Each of a centrifuge's two lid locks needs a bracket on the cabinet's front wall for a worm gear motor of 3.5 N·m and a lid switch. From the axis of the lid's striker, whose 11 mm head comes down to 1.6 mm above the gearbox's top face, the wall is 36 mm forward, with screw holes 12 mm left and 48 mm right, 14.3 mm below that face; the gearbox's shaft, in a 13 mm collar, is 36 mm right, with M4 threads 35 mm left and 13 mm right of it, 15 mm to front and rear. The switch, 6.4 mm thick, has two M2 holes 9.5 mm apart, centred 12.3 mm left and 9.9 mm forward and turned 25° clockwise from above; a claw sweeps 12 mm above the gearbox, a cabinet flange stands 62 mm right of the right-hand striker, and 6,000 identical brackets are needed a year.

Gearbox and switch must keep their places relative to the striker, so one plate carries both. It is 2.5 mm mild steel, laser cut, bent once and zinc plated.

The gearbox hangs below and the switch lies on top. Above the plate, 12 − 2.5 = 9.5 mm remain under the claw, and the 6.4 mm switch leaves 3.1 mm of that. The heads of its M2 cap screws take another 2 mm, so 1.1 mm stays free. The wall flange is bent down, out of the claw's sweep.

The flange carries two M5 clinch nuts, so its screws go in from the front and nobody has to hold a nut behind the gearbox. They stand 60 mm apart, and the motor's torque pulls one of them with 3.5 / 0.06 = 58 N.

A 12 mm hole lets the striker's head dip into the plate, and a 14 mm hole clears the gearbox's collar. The switch's M2 threads are cut in the sheet itself, about six turns deep. The plate ends 60 mm right of the striker, 2 mm short of the cabinet's flange, so the same bracket fits both sides.

CAD program (CadQuery, mm):

```python
"""Lock shelf.

x runs to the right and y to the rear from the striker's axis; z is the height
above the bench, with the gearbox's top face at 274.3.
"""

import cadquery as cq

DECK_Z = 300
SKIN_T = 1.5
WALL_T = 2.5
UNDER_DECK = DECK_Z - SKIN_T
WALL_Y = -266  # inner face of the front wall
M4 = 4.5
CLINCH = {3: 4.2, 4: 5.4, 5: 6.4}  # holes for self-clinching nuts
STRIKER_Y = -230
STRIKER_HEAD = 11
CLAW_X = 36
CLAW_T = 8
FRONT_TOP = UNDER_DECK - 1.5
FLANGE_Z = FRONT_TOP - WALL_T
CLAW_Z = FLANGE_Z - 0.2 - CLAW_T
SHELF_Z = CLAW_Z - 12
GEAR_SCREWS = [(CLAW_X + x, y) for x in (-35, 13) for y in (-15, 15)]
SHELF_SCREW_X = (-12, 48)
SHELF_SCREW_Z = 260
SWITCH_PITCH = 9.5
LEVER_PRESSED = (7, 8.7)  # midway between the switching point, 9.1, and the end of travel, 8.3
SIDES = (-1, 1)

SWITCH_HOLES = [
    (s * SWITCH_PITCH / 2 - LEVER_PRESSED[0], -STRIKER_HEAD / 2 - LEVER_PRESSED[1])
    for s in SIDES
]

y = WALL_Y - STRIKER_Y
top = SHELF_Z + WALL_T
deck = cq.Workplane("XY", origin=(0, 0, top))
lid_switch = deck.transformed(rotate=(0, 0, -25))  # the striker presses the lever mostly forward, across the sideways play of the lid's hinges
front = cq.Workplane("XZ", origin=(0, y, SHELF_SCREW_Z))

# the shelf and its flange, a square bend of inside radius WALL_T with its leg
shelf = (
    cq.Workplane("YZ", origin=(-24, 0, 0))
    .moveTo(24, top)
    .lineTo(y + 2 * WALL_T, top)
    .tangentArcPoint((-2 * WALL_T, -2 * WALL_T))
    .lineTo(y, top - 28)
    .lineTo(y + WALL_T, top - 28)
    .lineTo(y + WALL_T, top - 2 * WALL_T)
    .tangentArcPoint((WALL_T, WALL_T))
    .lineTo(24, SHELF_Z)
    .close()
    .extrude(84)
)

for d, at in ((STRIKER_HEAD + 1, [(0, 0)]), (14, [(CLAW_X, 0)]), (M4, GEAR_SCREWS)):
    shelf = shelf.copyWorkplane(deck).pushPoints(at).hole(d, WALL_T)

shelf = (
    shelf.copyWorkplane(lid_switch)
    .pushPoints(SWITCH_HOLES)
    .hole(2, WALL_T)
    .copyWorkplane(front)
    .pushPoints([(x, 0) for x in SHELF_SCREW_X])
    .hole(CLINCH[5], WALL_T)
)

result = shelf
```
